The robot's moving link bolts to this flange, which is also the front half of a planet carrier. Its face is at z 45, from the unit's rear.

- Link: three M2.5 screws on a 27 mm circle at 60, 180 and 300°, 4 mm deep; 2 mm H7 dowel holes on a 24 mm circle at 0, 120 and 240°; centring recess 15 mm H7.
- Main bearing: 35 × 44 × 5 mm from z 36 to 41, then a shim 35.4 × 37 × 0.2 mm. The inner ring is clamped from behind.
- Fixed ring round the flange: bore 37.4 mm.
- Planet pins: 4h6 × 14 mm, on the dowel axes, from z 28.6. They must not turn or creep.
- Rear carrier plate: meets the flange at z 36; its M2.5 screws come in on the link screws' axes, tips at z 40.
- Sun shaft's end bearing: 4 × 8 × 3 mm from z 38.5.
- Loads: 7 N m, 194 N on each pin; 250 N across or 100 N inward at the face.
- Quantity: 3,000 yearly.

Link dowels and planet pins share three axes, so each hole is stepped: 2 mm from the front, a 3.985 mm seat from behind. The pin is pressed onto a flat floor at z 42.6 and closes the dowel hole, and a worn pin can be pushed out through it. The interference is 0.003 to 0.019 mm over 6.1 mm of reamed depth. At 70 °C the aluminium outgrows the steel by about 0.002 mm, which leaves the loosest pin only some 0.001 mm, so every pin is pressed in wet with retaining compound to keep it from turning or creeping.

That leaves 2.4 mm for each link dowel. At 7 N m it presses with 194 N, about 43 MPa over the length below its chamfer, so I choose 7075-T6, turned and black anodised.

The M2.5 threads run right through: the link has 5 mm from the front, the carrier plate's screws 4 mm from behind. The journal is 34.98 mm across, so the bearing slides on, and the 37 mm head is its shoulder over the shim. It clears the fixed ring by 0.2 mm. The end bearing drops in through the centring recess onto a shoulder at z 38.5, and retaining compound holds its outer ring in the 8.02 mm seat.

The part in FreeCAD (millimetres):

```python
"""Output flange."""

import math
import FreeCAD as App
import Part
from FreeCAD import Vector

LENGTH = 45
RIM_BREAK = 0.5
LEAD_IN = 0.3
EDGE = 0.15
M25 = 2.5
THREAD_MOUTH_D = 2.8
LINK_MOUTH_D = 2.3
PIN_MOUTH_D = 4.5
FLANGE_D = 37
FLANGE_BREAK = 0.4
OUTPUT_R, OUTPUT_ANGLE = 27 / 2, 60
RECESS_D, RECESS_Z, RECESS_LOW_Z = 15, 43, 42.5
LINK_DOWEL_D = 2  # the link's dowels carry the torque; the planet pins close these holes, and are pressed out through them
MAIN_BEARING = (35, 44, 5, 37.7, 41.4)  # 6707
CENTRE_BEARING = (4, 8, 3, 5.4, 6.9)  # MR84
CENTRE_Z = 38.5
BOND_PLAY = 0.02
WARM_PLAY = 0.02  # what the aluminium journal gains on its ring by 70 C
MAIN_JOURNAL = MAIN_BEARING[0] - WARM_PLAY
SHIM_T = 0.2
CENTRE_SEAT = CENTRE_BEARING[1] + BOND_PLAY
MODULE = 0.4
SUN_TEETH = 12
PLANET_TEETH = 48
PLANETS = 3
ORBIT_R = MODULE * (SUN_TEETH + PLANET_TEETH) / 2
GEAR_TOP = 36
PIN_L = 14
PIN_SEAT_D = 3.985
PIN_DRILL = 3.9
PIN_UNREAMED = 0.5
CAGE_Z = 28.6
UP = Vector(0, 0, 1)
DOWN = Vector(0, 0, -1)


def polar(radius, angle):
    return radius * math.cos(math.radians(angle)), radius * math.sin(math.radians(angle))


def circle_of(radius, count, start=0):
    return [polar(radius, start + 360 * k / count) for k in range(count)]


def broken(corners):
    """The (r, z) points of a turned outline; a corner given as (r, z, c) is chamfered by c."""
    points = []
    for k, (r, z, *chamfered) in enumerate(corners):
        if not chamfered:
            points.append((r, z))
            continue
        for other in (corners[k - 1], corners[(k + 1) % len(corners)]):
            share = chamfered[0] / math.dist((r, z), other[:2])
            points.append((r + (other[0] - r) * share, z + (other[1] - z) * share))
    return points


def turned(outline):
    """The half section of a turned piece, to revolve about z."""
    points = [Vector(r, 0, z) for r, z in outline]
    return Part.Face(Part.makePolygon(points + points[:1]))


def countersunk(shape, diameter, mouth_d, depth, start, direction):
    """The shape with a hole drilled from start, its mouth countersunk at 90 degrees."""
    shape = shape.cut(Part.makeCylinder(diameter / 2, depth, start, direction))
    return shape.cut(Part.makeCone(mouth_d / 2, 0, mouth_d / 2, start, direction))


MAIN_Z = GEAR_TOP
MAIN_TOP = MAIN_Z + MAIN_BEARING[2]
SHIM_TOP = MAIN_TOP + SHIM_T
FLANGE_OUTLINE = broken([
    (RECESS_D / 2, LENGTH, RIM_BREAK), (FLANGE_D / 2, LENGTH, FLANGE_BREAK), (FLANGE_D / 2, SHIM_TOP, EDGE),
    (MAIN_JOURNAL / 2, SHIM_TOP), (MAIN_JOURNAL / 2, GEAR_TOP, LEAD_IN), (CENTRE_BEARING[4] / 2, GEAR_TOP, LEAD_IN),
    (CENTRE_BEARING[4] / 2, CENTRE_Z), (CENTRE_SEAT / 2, CENTRE_Z), (CENTRE_SEAT / 2, RECESS_LOW_Z, LEAD_IN),
    (RECESS_D / 2, RECESS_Z)])
PINS = circle_of(ORBIT_R, PLANETS)
OUTPUT_HOLES = circle_of(OUTPUT_R, PLANETS, OUTPUT_ANGLE)
PIN_TOP = CAGE_Z + PIN_L

flange = turned(FLANGE_OUTLINE).revolve(Vector(0, 0, 0), UP, 360)
for x, y in OUTPUT_HOLES:  # the cage screws close these from behind
    flange = countersunk(flange, M25, THREAD_MOUTH_D, LENGTH, Vector(x, y, LENGTH), DOWN)
for x, y in PINS:
    flange = countersunk(flange, LINK_DOWEL_D, LINK_MOUTH_D, LENGTH, Vector(x, y, LENGTH), DOWN)
for x, y in PINS:
    mouth = Vector(x, y, GEAR_TOP)
    flange = countersunk(flange, PIN_SEAT_D, PIN_MOUTH_D, PIN_TOP - PIN_UNREAMED - GEAR_TOP, mouth, UP)
    # the pin is pressed down onto this flat floor
    flange = flange.cut(Part.makeCylinder(PIN_DRILL / 2, PIN_TOP - GEAR_TOP, mouth, UP))

result = flange
Part.show(result)
```
